A cart's push handle has two feet of 30 mm tube. Each is pulled against the outside of a 1 mm steel end wall by one M6 screw from inside. The wall alone is too thin. Design what backs it up behind each foot.

Measured from the screw's axis:
- the underside of the worktop is 34 mm above, with a 1 mm inside bend radius;
- fittings on the side wall begin 63.5 mm outboard;
- the wall is free for 80 mm below.

A folding leg swings past between 28 and 48 mm outboard. There, nothing may stand more than 4.5 mm off the wall's inner face.

Each foot takes 100 N horizontally, 185 mm above the screw, in either direction. The two feet are mirror images. It is used outdoors, and damp reaches the inside. We need 20,000 a year.

The load is a couple: 100 N x 185 mm = 18.5 N m. A 30 mm foot tips on its edge, 15 mm from the screw, so the screw pulls with 1.2 kN and the edge presses as hard, which would buckle 1 mm sheet. Spread over a plate 94 mm high, the same couple is only about 200 N at the edges.

So the part is a flat 3 mm plate of S235, spot welded to the wall and powder coated with it. It leaves 1.5 mm to the swinging leg. It reaches 31 mm up, just short of the worktop's bend, and 63 mm down and outboard, to lead the load towards the stiff corner. The far corner is cut off by 55 mm.

The outline is symmetrical about its diagonal, so a quarter turn makes the same plate fit the other foot. One blanking tool pierces the 6.6 mm hole and cuts the outline; tumbling takes off the burr.

CAD program (CadQuery, mm):

```python
"""Handle backing. Leads the push handle's load to the top and the corner, and fits either side.
Origin on the screw's axis; +X and +Y are the plate's long reaches, down and outboard on the cart."""

import cadquery as cq

BACKING_SHEET, BACKING_BACK, BACKING_REACH, BACKING_CUT = 3, 31, 63, 55  # behind the push handle
M6_CLEAR = 6.6

plate = (
    cq.Workplane("XY", origin=(-BACKING_BACK, -BACKING_BACK, 0))
    .rect(BACKING_BACK + BACKING_REACH, BACKING_BACK + BACKING_REACH, centered=False)
    .extrude(BACKING_SHEET / 2, both=True)
    .edges("|Z and >X and >Y")
    .chamfer(BACKING_CUT)
    .edges("|Z")
    .fillet(5)
    .faces(">Z")
    .workplane(origin=(0, 0, 0))
    .hole(M6_CLEAR)
)

result = plate
```
